One column under a vibration table needs stiffening against sway along the table's length. Design the brace for its outer side.

The column is a steel hollow section, 120 mm deep in the direction of sway and 100 wide, with 6 mm walls. It is welded to a steel foot, and a steel shelf is welded to its top, 390 mm above the foot. The foot reaches 166 mm out from the column's face; the brace must stay on it and leave room for a weld. A guide on the shelf pushes sideways with up to 2.75 kN, 700 mm above the foot, in both directions and without end. The frame stands indoors. Ten are needed a year.

Sway bends the column most at its foot, so that is where the brace should be deepest. A tapered plate follows the bending moment: 150 mm wide at the foot, 50 mm at the top, and 388 mm high, 2 mm less than the room below the shelf. The 150 mm leave 16 mm of foot for the weld at the toe.

With 10 mm of thickness, the second moment of area at the foot rises from about 4.9 to 25 million mm⁴, about five times. Near the top it still rises by more than half.

Static strength isn't the question: 2,750 N x 700 mm on the bare column gives only about 24 MPa. But the push reverses without end, so the weld at the bare column's foot would see a range of 47 MPa, where the throat of a steel fillet weld endures about 21. The brace brings the column's foot down to 17 MPa, if the weld's throat is as thick as the 6 mm wall. At its own toe the brace sees 25 MPa; a fillet with a 7 mm throat on each side brings that to 18 in the weld, and its 10 mm leg fits on the 16 mm of foot. The plate is S235, like its neighbours, so that it welds to them without trouble. Laser cutting gives the whole outline in one pass, and the part needs no holes. Square corners at the column would foul the column's weld seams at foot and shelf, whose legs are 8.5 mm long with a 6 mm throat. So both corners are cut off by 15 mm at 45 degrees, which clears the seams by more than 4 mm. The 135 mm of edge left at the foot still give the second moment and the stresses above. A height of 390 mm would leave no play between foot and shelf; with 388 mm the plate slides in from the side and stands on the foot.

The part in CadQuery (millimetres):

```python
"""Column brace, drawn lying flat: x runs out from the column's face, and y up from the foot."""

import cadquery as cq

PLATE_T = 20
FOOT_TOP = 2 * PLATE_T
BRACE_T = 10
BRACE_TOP = 50
BRACE_BASE = 150
SHELF_Z = 430
BRACE_PLAY = 2  # under the shelf
BRACE_H = SHELF_Z - FOOT_TOP - BRACE_PLAY
BRACE_CUT = 15  # off both corners at the column, to clear its weld seams

brace = (
    cq.Workplane("XY")
    .polyline([(BRACE_CUT, 0), (BRACE_BASE, 0), (BRACE_TOP, BRACE_H), (BRACE_CUT, BRACE_H), (0, BRACE_H - BRACE_CUT), (0, BRACE_CUT)])
    .close()
    .extrude(BRACE_T)
)

result = brace
```
